Between an LED board and a dark window we need a piece that turns 128 LEDs into separate, even dots about 3 mm across, readable from the side and from above.

Take the centre of the LED field on the board's face as datum. The LEDs form 16 columns at 4.85 mm and 8 rows at 4.3 mm. The housing ahead has an opening 78.9 x 35.6 mm with corners of 2 mm radius, whose rear edge is 5.7 mm in front of the board; the window's back is at 6.7 mm. A diffusing film 0.25 mm thick goes on this piece's front and must not touch the window. The housing's screw posts limit the width to 82 mm. The board, once screwed down, closes the housing from behind. No other load. 5,000 a year, indoors.

White ABS suits this: each cell's wall reflects light toward its mouth. The piece is a block 6.2 mm deep with 128 round cells, 2.8 mm across at the board and 3.0 mm at the front. That taper lets the core pins out. At least 1.3 mm of plastic remains between cells, so a lit dot does not spill into the next.

The front, 78.6 x 35.3 mm, enters the housing's opening with 0.15 mm of play a side. Behind it the block steps out to 81.4 mm, and this shoulder is caught between housing and board, mainly at the two ends. No screws are needed. Between board and housing the block has 0.15 mm of play. With the film on, 0.25 mm of air is left to the window while the block lies on the board, and 0.10 mm when it is shaken forward.

CAD program (build123d, mm):

```python
"""Light grid. x is across, y up and z toward the window; the brief's datum lies at (0, 54.7, 14.2)."""

import math
from build123d import *

DRAFT = 0.6
GAP = 0.15  # a side, between two pieces that nest
BOSS_D = 4.8
FACE_U, FACE_W = 21.9, 54.7
DOTS, DOT_PITCH, DOT_D = (16, 8), (4.85, 4.3), 3
GRID_W, GRID_H, GRID_R, MATRIX_U = 78.6, 35.3, 2, 14.2
GRID_FRONT = 20.4


def slope(angle):
    return math.tan(math.radians(angle))


def block(x0, x1, y0, y1, wide, narrow, r=0, draft=DRAFT):
    """A drafted block that has these sizes at z = wide and narrows toward z = narrow."""
    with BuildPart() as p:
        for z, less in ((wide, 0), (narrow, slope(draft) * abs(narrow - wide))):
            width, depth = abs(x1 - x0) - 2 * less, abs(y1 - y0) - 2 * less
            with BuildSketch(Plane.XY.offset(z)):
                with Locations(((x0 + x1) / 2, (y0 + y1) / 2)):
                    if not r:
                        Rectangle(width, depth)
                    elif 2 * (r - less) < width - 1e-6:
                        RectangleRounded(width, depth, r - less)
                    else:
                        SlotOverall(depth, width, rotation=90)
        loft(ruled=True)
    return p.part


def boss(x, y, root, tip, d=BOSS_D, draft=DRAFT):
    """A round post of diameter d at its tip, which widens toward its root."""
    way = math.copysign(1, tip - root)
    return Solid.make_cone(d / 2 + slope(draft) * abs(tip - root), d / 2, abs(tip - root), Plane((x, y, root), z_dir=(0, 0, way)))


def face_block(width, height, wide, narrow, r, draft=DRAFT):
    return block(-width / 2, width / 2, FACE_W - height / 2, FACE_W + height / 2, wide, narrow, r, draft)


def dot_places():
    (columns, rows), (across, up) = DOTS, DOT_PITCH
    return [(across * (c - (columns - 1) / 2), FACE_W + up * (r - (rows - 1) / 2)) for r in range(rows) for c in range(columns)]


shoulder = FACE_U - 2 - GAP
with BuildPart() as p:
    add(face_block(GRID_W + 2.8, GRID_H + 0.8, MATRIX_U, shoulder, GRID_R))
    add(face_block(GRID_W, GRID_H, shoulder, GRID_FRONT, GRID_R, 0))
    add([boss(x, w, GRID_FRONT, MATRIX_U, DOT_D - 0.2, 0.8) for x, w in dot_places()], mode=Mode.SUBTRACT)

result = p.part
```
